Joins two parallel suction tubes to the hollow ball that merges their flows.

- Datum: y along the tubes toward the ball; z = 0 midway between them.
- Tubes: PVC, 28 mm outside, at z = ±22. They end at y = 241.
- Ball: ABS, in two halves that meet at x = 0. Two stubs surround the tubes, 35.2 mm outside, starting at y = 224. At y = 243 they thicken to 38 mm.
- The stubs' halves must be held together.
- Loads: 50 N pull along y when the cleaner is hauled out; 0.25 bar suction; about 5 jerks a second.
- Permanent, watertight joints, in sun and chlorinated water.
- Quantity: 60,000 a year.

Both neighbours accept solvent cement, so ABS does the job without seals or screws. It must be a UV-stabilised grade, as plain ABS turns brittle in the sun. The part is two sleeves side by side, each with a stepped bore: 28.1 mm for the tube, then 35.3 mm for the stub from y = 223.8. The first leaves 0.05 mm a side for cement; the second starts with the same and widens to 0.25 mm at its mouth.

The wider bore closes round the split stubs like a hoop and backs up their seam. The narrow end grips each tube from y = 215, about 8 mm beyond its lead-in. That is π x 28 x 8 = 700 mm² of cemented face on each tube, so 50 N is a trivial shear.

Walls are mostly 2.4 to 3 mm. Three 2 mm cross ribs and a lengthwise web tie the sleeves together and hold the 44 mm spacing.

Two side halves mould the outside. A slide from each end forms the bores, and the slides meet at the step, where a parting line does no harm.

CAD program (FreeCAD, mm):

```python
"""Twin socket."""

import math

import FreeCAD as App
import Part
from FreeCAD import Vector

RIB_DRAFT = 0.6
RIB = 2
CEMENT = 0.05  # room for solvent cement, a side
TUBE_D = 28
TUBE_PITCH = 44
TUBE_R = TUBE_D / 2
TUBE_HEIGHTS = (TUBE_PITCH / 2, -TUBE_PITCH / 2)
RIB_HALF = 12.5
FERRULE_START, FERRULE_R = 215, 17
TWIN_START, TWIN_END, TWIN_R, TWIN_RIBS = 221, 243, 20.2, (222.5, 232, 241.5)
STUB_SEAT_R = 17.6
STUB_START = 224
TWIN_STEP = STUB_START - 0.2


def about_y(outline, height=0):
    """A solid of revolution about a line along y at that height; outline: (radius, y)."""
    side = -1 if height > 0 else 1  # the seam lies towards the other sleeve, under the web
    points = [Vector(0, y, height + side * r) for r, y in outline]
    face = Part.Face(Part.makePolygon(points + points[:1]))
    return face.revolve(Vector(0, 0, height), Vector(0, 1, 0), 360)


def to_axis(line):
    """Closes a line of (radius, length) on its axis."""
    return [(0, line[0][1]), *line, (0, line[-1][1])]


def block(u, v, height, draft=RIB_DRAFT):
    """A drafted block that stands on both sides of the rectangle u x v of the YZ plane."""
    y0, y1 = sorted(u)
    z0, z1 = sorted(v)
    sections = []
    for x in (-height, 0, height):
        d = abs(x) * math.tan(math.radians(draft))
        points = [Vector(x, y0 + d, z0 + d), Vector(x, y1 - d, z0 + d),
                  Vector(x, y1 - d, z1 - d), Vector(x, y0 + d, z1 - d)]
        sections.append(Part.makePolygon(points + points[:1]))
    return Part.makeLoft(sections, True, True)


def twin_ribs(places, z0, z1):
    """Cross ribs between two sleeves."""
    return [block((y - RIB / 2, y + RIB / 2), (z0, z1), RIB_HALF) for y in places]


def twin_bore(height):
    """One bore of the twin socket: the tube's seat, then the ball's stub."""
    return about_y(to_axis([(TUBE_R + 0.6, FERRULE_START), (TUBE_R + CEMENT, FERRULE_START + 0.6), (TUBE_R + CEMENT, TWIN_STEP),
                            (STUB_SEAT_R + CEMENT, TWIN_STEP), (STUB_SEAT_R + CEMENT + 0.2, TWIN_END)]), height)


sleeves = []
for height in TUBE_HEIGHTS:
    sleeve = about_y(to_axis([(FERRULE_R - 0.5, FERRULE_START), (FERRULE_R, FERRULE_START + 0.5), (FERRULE_R, TWIN_START - 0.3),
                              (TWIN_R - 0.6, TWIN_START), (TWIN_R, TWIN_START + 0.6), (TWIN_R, TWIN_END)]), height)
    top = height + FERRULE_R  # each ferrule has a shallow notch
    notch = block((FERRULE_START + 2, TWIN_START - 1.5), (top - 1.6, top + 1), TUBE_R, -RIB_DRAFT)
    sleeves.append(sleeve.cut(notch))

web = Part.makeBox(RIB, TWIN_RIBS[-1] - FERRULE_START, TUBE_PITCH, Vector(-RIB / 2, FERRULE_START, -TUBE_PITCH / 2))
socket = sleeves[0].fuse(sleeves[1:] + twin_ribs(TWIN_RIBS, *TUBE_HEIGHTS) + [web])
socket = socket.cut([twin_bore(height) for height in TUBE_HEIGHTS])

result = socket.removeSplitter()
Part.show(result)
```
